Design the cap that fills the middle of a toy robot's ear, in a colour that contrasts with the ring round it. The ring is of ABS and offers a round recess, 21.8 mm across at its floor and 0.8 mm deep; the floor is 1.3 mm thick, with a 6 mm hole through its middle and free space behind. The cap is seen from close by, must stay put when a child of three picks at it, and is needed 400,000 times a year.

A small part that a child can pick at should offer no edge. The rim is 21.6 mm across and sits in the recess with 0.1 mm all round. From there a dome rises to 4.1 mm above the recess's floor, with a small dimple in the middle. The rim's straight side is only 0.7 mm high in a recess 0.8 mm deep, so the dome starts 0.1 mm below the recess's edge. With a side of 1 mm, an edge of 0.2 mm would stand out where a fingernail can catch it.

A peg, 5.9 mm thick where it enters the floor, goes through the 6 mm hole. It centres the cap and gives solvent cement a second surface beside the rim.

I mould it in ABS, which takes that cement well. The dome is hollow underneath, and the peg is a tube, so the walls stay at 1.7 mm or less; a solid peg would leave a sink mark in the middle of the visible face. The mould parts at the rim, and the gate is there too, so the recess hides both marks.

CAD program (CadQuery, mm):

```python
"""Ear centre. The recess's floor lies at z = 4.9, and z points out of the ear."""

import cadquery as cq

centre = (
    cq.Workplane("XZ")
    .polyline([(0, 7.4), (1.7, 7.3), (1.8, 3.4), (2.7, 3.4), (2.92, 3.7), (3.02, 7.4), (6.5, 6.6), (9.5, 5.3), (9.55, 4.9), (10.8, 4.9), (10.8, 5.6)])
    .threePointArc((5.6, 8.3), (1.5, 9))  # the dome starts below the recess's edge, at z = 5.7
    .lineTo(0.9, 8.6)  # a dimple
    .lineTo(0, 8.6)
    .close()
    .revolve(360, (0, 0, 0), (0, 1, 0))
)

result = centre
```
